Four legs for the left side of a toy spider whose body shakes at 140 Hz. They aren't driven and carry nothing, but should quiver, and they mustn't prick.

Datum: x forward, y left, z up from the body's seam, in mm. The lower shell's rim has a notch from x -9.2 to 27.2, with its floor at z -2.4. Inside it stand three posts, 3.6 across, at (22.3, 7.8), (11.6, 12.4) and (-3.9, 14.2), with seats at z -2.4. Ribs of the upper shell come down across them to z 1.4. The legs leave through arches at x 23.5, 16.6, 6.8 and -3.9. The upper shell is two domes with a wall of 1 mm. On the seam one is an ellipse about x 1.5, 43.8 long and 40.2 wide, the other a fuller oval about x 21, 30.2 long and 24.2 wide.

Stay within x -80 to 100, y 70 and z 32. The floor is at z -14 below the origin and 11.5 below the seam at x -48; the tips must stay off it. Any one leg is pulled with 70 N. Yearly need: 500,000.

Quivering asks for a soft material, the pull for a tough one. TPE of Shore 95 A serves both. All four legs grow from one bar, 2.4 mm thick, which lies in the notch and needs only the three posts.

Round each post the bar thickens to an eye, 8.4 mm across and 4 mm high. Its outer side is cut back by up to 1.2 mm to clear the upper shell's wall; the flanks that take an outward pull stay whole. The bore of 3.4 mm is pressed on, and the ribs squeeze the eye by 0.2 mm. One eye alone bears 70 / (5.0 x 4) = 3.5 MPa.

Each leg has six segments with knuckles, from 5.7 mm at the root to about 2 mm near the tip. The sections stand upright, so the legs draw from a mould whose parting follows their middle. A channel from below takes half the depth out of each femur, which avoids a thick lump. The lowest tip is moulded 3.4 mm over the floor; sag and quiver may take 2.8 mm of that.

A neck of 2.1 mm sees about 20 MPa when the last segment is pulled; that needs a test.

CAD program (CadQuery, mm):

```python
"""Leg comb left."""

import math
import cadquery as cq

PLAY = 0.15
ABDOMEN = (1.5, 22.3, 20.5, 22.2, 2)
THORAX = (21, 15.5, 12.5, 8.6, 3)
TUCK = 0.4
UPPER_WALL = 1
COXA_W, COXA_KNUCKLE = 5.1, 5.7
COXA = (COXA_W, COXA_W, COXA_KNUCKLE, 0)
LEGS = {
    "Front": ([(23.5, 9.8, 0, 4), (23.5, 17.6, 1.8, 4.1), (34.7, 33.1, 17.4, 3.6), (38.5, 36.2, 18.8, 3.9), (58.5, 48.8, 26.3, 3.3), (80.5, 54.2, 23.4, 2.3), (91, 56.4, 18, 0.6)],
              [COXA, (5.5, 3.8, 4.8, 0.8), (4.1, 4.5, 4.8, 0.2), (5.1, 3.5, 4.4, 0.4), (3.9, 2.6, 3.2, 0.3), (2.9, 2.3, 1.9, 0)]),
    "Second": ([(16.6, 12.4, 0, 4), (16.6, 20.4, 1.6, 4.2), (20.9, 36.2, 13.2, 3.5), (25.6, 41.6, 13.9, 3), (42.6, 58.6, 16, 3.2), (56.6, 62, 16.6, 2.1), (68.5, 61.7, 13.3, 0.6)],
               [COXA, (4.7, 3.9, 5.2, 1.1), (3.4, 3.6, 4.2, 0.2), (4.4, 3.4, 4.1, 0.5), (3.6, 2.2, 2.6, 0.8), (2.4, 2.1, 1.9, 0.2)]),
    "Third": ([(6.8, 17.2, 0, 4), (6.8, 22.2, 1.2, 4.1), (0.6, 33.2, 12.2, 3.6), (-4.2, 38.6, 11.3, 3.7), (-22.5, 50.9, 9.4, 3.2), (-38.1, 54.9, 0.8, 2.2), (-48.4, 53.5, -7.4, 0.6)],
              [COXA, (5, 4.6, 5.2, -0.3), (3.7, 4.2, 4.7, -0.1), (5.1, 3.4, 4.2, -0.4), (3.8, 2.4, 2.9, -0.3), (2.4, 2.1, 2.1, -0.2)]),
    "Rear": ([(-3.9, 16.8, 0, 4), (-3.9, 22.2, 0.6, 4.1), (-12.5, 28.4, 11.8, 3.9), (-20.6, 29.7, 13.2, 3.9), (-51, 30.1, 5.4, 3.4), (-63, 23.4, 1, 2.6), (-70.9, 15.7, -3.3, 0.6)],
             [COXA, (4.7, 4.3, 4.9, -0.2), (3.9, 4.2, 5, -0.3), (5.2, 3.3, 4.6, -0.9), (4, 2.6, 3.4, -0.1), (2.8, 2.4, 2.1, -0.3)]),
}
LEG_FORM = [(0.3, 0.6, 0.85, 0.82), (0.28, 0.68, 0.94, 0.82), (0.2, 0.45, 0.8, 0.84), (0.1, 0.5, 0.95, 0.9), (0.1, 0.58, 0.93, 1), (0.12, 0.55, 0.9, 1)]
CHANNEL = [(0.08, 0.3, 0.15), (0.14, 0.48, 0.36), (0.25, 0.56, 0.48), (0.4, 0.56, 0.5), (0.55, 0.54, 0.5), (0.7, 0.54, 0.5), (0.82, 0.5, 0.42), (0.9, 0.3, 0.18)]
LEDGE_REAR = -8.4
LEDGE_FRONT = 26.4
LEDGE_INSET = 0.3
NOTCH_Z = -2.4
BAR_INNER = [(LEDGE_REAR, 14.2), (10, 14.2), (13, 8.6), (LEDGE_FRONT, 8.6)]
POSTS = [(22.3, 7.8), (11.6, 12.4), (-3.9, 14.2)]
POST_D = 3.6
POST_PRESS = 0.2
ANCHOR_D = 8.4
ANCHOR_TOP = 1.6


def sin(degrees):
    return math.sin(math.radians(degrees))


def cos(degrees):
    return math.cos(math.radians(degrees))


def oval(rear, front, half, fullness=2, points=24):
    """A smooth outline, symmetric about x. Fullness 2 is an ellipse, 3 has shoulders."""
    turns = [180 + 360 * k / points for k in range(points)]
    reach = [(abs(cos(t)) ** fullness + abs(sin(t)) ** fullness) ** (-1 / fullness) for t in turns]
    spots = [cq.Vector((rear + front) / 2 + (front - rear) / 2 * r * cos(t), half * r * sin(t), 0) for t, r in zip(turns, reach)]
    return cq.Wire.assembleEdges([cq.Edge.makeSpline(spots, periodic=True, parameters=list(range(points + 1)))])


def rim(dome, inset=0):
    """A dome's outline on the seam."""
    x, long, half, _, fullness = dome
    inset += TUCK
    return oval(x - long + inset, x + long - inset, half - inset, fullness)


def limb_sides(joints):
    """At each joint, the level direction across the limb: it halves the bend there, but at the first bend stays nearer to the coxa's."""
    ways = [cq.Vector(b[0] - a[0], b[1] - a[1], 0).normalized() for a, b in zip(joints, joints[1:])]
    mitres = [ways[0], (ways[0] * 2 + ways[1]), *(a + b for a, b in zip(ways[1:], ways[2:])), ways[-1]]
    return [cq.Vector(-m.y, m.x, 0).normalized() for m in mitres]


def segment_width(t, keys):
    """The width at t through (t, width) keys: rounded off into the necks, flowing in between."""
    k = max(i for i in range(len(keys) - 1) if keys[i][0] <= t)
    (t0, w0), (t1, w1) = keys[k], keys[k + 1]
    s = (t - t0) / (t1 - t0)
    ease = sin(90 * s) if k == 0 else 1 - cos(90 * s) if k == len(keys) - 2 else (1 - cos(180 * s)) / 2
    return w0 + (w1 - w0) * ease


def limb_section(joints, segments, forms, k, t):
    """The upright plane across segment k at t, with the limb's half width and half height there."""
    sides = limb_sides(joints)
    spots = [cq.Vector(*j[:3]) for j in joints]
    tall = [form[3] * (b - a).Length / math.hypot(b.x - a.x, b.y - a.y) for a, b, form in zip(spots, spots[1:], forms)]
    neck_tall = [tall[0], *(min(a, b) for a, b in zip(tall, tall[1:])), tall[-1]]
    *widths, bow = segments[k]
    side = (sides[k] * (1 - t) + sides[k + 1] * t).normalized()
    middle = spots[k] * (1 - t) + spots[k + 1] * t + side * (bow * sin(180 * t))
    half = segment_width(t, list(zip((0, *forms[k][:3], 1), (joints[k][3], *widths, joints[k + 1][3])))) / 2
    at_neck = neck_tall[k] * (1 - t) + neck_tall[k + 1] * t
    high = half * (at_neck + (tall[k] - at_neck) * (1 - (2 * t - 1) ** 4))
    return cq.Plane(origin=middle, xDir=cq.Vector(0, 0, 1), normal=side.cross(cq.Vector(0, 0, 1))), half, high


def limb(joints, segments, forms, sections=12):
    """A jointed limb: one loft a segment, through upright sections, so that it draws from a mould that follows its middle."""
    lofts = []
    for k in range(len(segments)):
        cuts = [limb_section(joints, segments, forms, k, (1 - cos(180 * i / sections)) / 2) for i in range(sections + 1)]
        lofts.append(cq.Solid.makeLoft([oval(-high, high, half, 2.2, 12).moved(cq.Location(plane)) for plane, half, high in cuts]))
    return lofts[0].fuse(*lofts[1:], tol=1e-4)


def femur_channel(name):
    """The core that hollows a femur from below."""
    wires = []
    for t, wide, deep in CHANNEL:
        plane, half, high = limb_section(*LEGS[name], LEG_FORM, 1, t)
        outline = oval(-high * (1.1 + 2 * deep + 0.1), high * (2 * deep - 1), half * wide, 3, 12)
        wires.append(outline.moved(cq.Location(plane)))
    return cq.Solid.makeLoft(wires)


def inside_rim(inset, top):
    """The space inside the outline of both domes, from the notch up to top."""
    abdomen, thorax = (
        cq.Workplane("XY").add(rim(dome, inset)).toPending().extrude(top - NOTCH_Z).translate((0, 0, NOTCH_Z))
        for dome in (ABDOMEN, THORAX)
    )
    return abdomen.union(thorax)


def anchors():
    """The thick eyes of the bar, which lie inside the upper shell's wall."""
    return (
        cq.Workplane("XY", origin=(0, 0, NOTCH_Z))
        .pushPoints(POSTS)
        .circle(ANCHOR_D / 2)
        .extrude(ANCHOR_TOP - NOTCH_Z)
        .intersect(inside_rim(UPPER_WALL + 2 * PLAY, ANCHOR_TOP))
    )


def make_leg_comb_left():
    comb = (
        cq.Workplane("XY", origin=(0, 0, NOTCH_Z))
        .polyline([*BAR_INNER, (LEDGE_FRONT, ABDOMEN[2]), (LEDGE_REAR, ABDOMEN[2])])
        .close()
        .extrude(-NOTCH_Z)
        .intersect(inside_rim(LEDGE_INSET, 0))
        .union(anchors())
    )
    for name in LEGS:
        leg = cq.Workplane(obj=limb(*LEGS[name], LEG_FORM)).cut(cq.Workplane(obj=femur_channel(name)))
        comb = comb.union(leg)
    posts = cq.Workplane("XY").pushPoints(POSTS).circle((POST_D - POST_PRESS) / 2).extrude(-2 * NOTCH_Z, both=True)
    return comb.cut(posts)


result = make_leg_comb_left()
```
